Please design the packing between a steel rack and the aluminium column that it lifts. The column is a moving robot arm, so every kilogram counts.

Datum is the column's front face and the middle of the rack's length. The rack is 980 mm long, 70 wide and 20 high, with its pitch line 3 mm below the tips. The pinion needs that pitch line 35 mm from the column. Eight M6 screws come from inside the column into the rack, on its centre line at 122.5 mm pitch. The rack's upper end pushes on a thrust block, and only the rack may touch that block.

Peak tooth force is 3.1 kN along the rack, which presses it toward the column with 1.1 kN. Temperature may rise 20 K after assembly. We build 60 a year.

The pitch line sets the height: 35 − (20 − 3) = 18 mm. Upward thrust goes out through the rack's end. Downward thrust passes through this bar by friction: eight screws at 7 kN hold 8 × 7 × 0.12 = 6.7 kN against 3.1. So it can be light.

It is aluminium flat, 40 × 18, sawn to length, drilled and anodised. It weighs 1.9 kg. The same bar in steel would weigh 5.5 kg, and aluminium at the rack's full 70 mm width 3.3 kg.

At 970 mm long and centred, it stops 5 mm short of the rack at each end, so it can't touch the thrust block.

The eight holes are 6.6 mm. Over 20 K the aluminium outgrows the steel by about 0.2 mm along the rack, and the holes give 0.3 mm each way. No screw is pushed sideways.

The model, in OpenSCAD:

```openscad
// Rack bed. x runs up the rack from its lower end, y = 0 is the pitch line,
// with the column's front face at y = -35, and z = 0 is one side of the rack.
// The bed is shorter than the rack, so that only the rack meets the thrust block.

$fn = 96;
eps = 0.01;

CLEARANCE_6 = 6.6;  // ISO 273, medium

// Lift rack
module_size = 3;
rack_teeth = 104;
rack_w = 70;
rack_h = 20;
rack_length = rack_teeth * PI * module_size;

// an aluminium bar under the steel lift rack keeps the column light
RACK_BED_W = 40;
RACK_BED_H = 18;
RACK_BED_L = 970;

hole_count = 8;
hole_pitch = 13 * PI * module_size;

back = module_size - rack_h;

// Clearance holes for the rack's screws, along -y from the back of the rack.
module lift_rack_holes() {
    for (k = [0 : hole_count - 1])
        translate([(k - (hole_count - 1) / 2) * hole_pitch, eps, 0])
            rotate([90, 0, 0])
                cylinder(d = CLEARANCE_6, h = RACK_BED_H + 2 * eps);
}

translate([rack_length / 2, back, rack_w / 2])
    difference() {
        translate([-RACK_BED_L / 2, -RACK_BED_H, -RACK_BED_W / 2])
            cube([RACK_BED_L, RACK_BED_H, RACK_BED_W]);
        lift_rack_holes();
    }
```
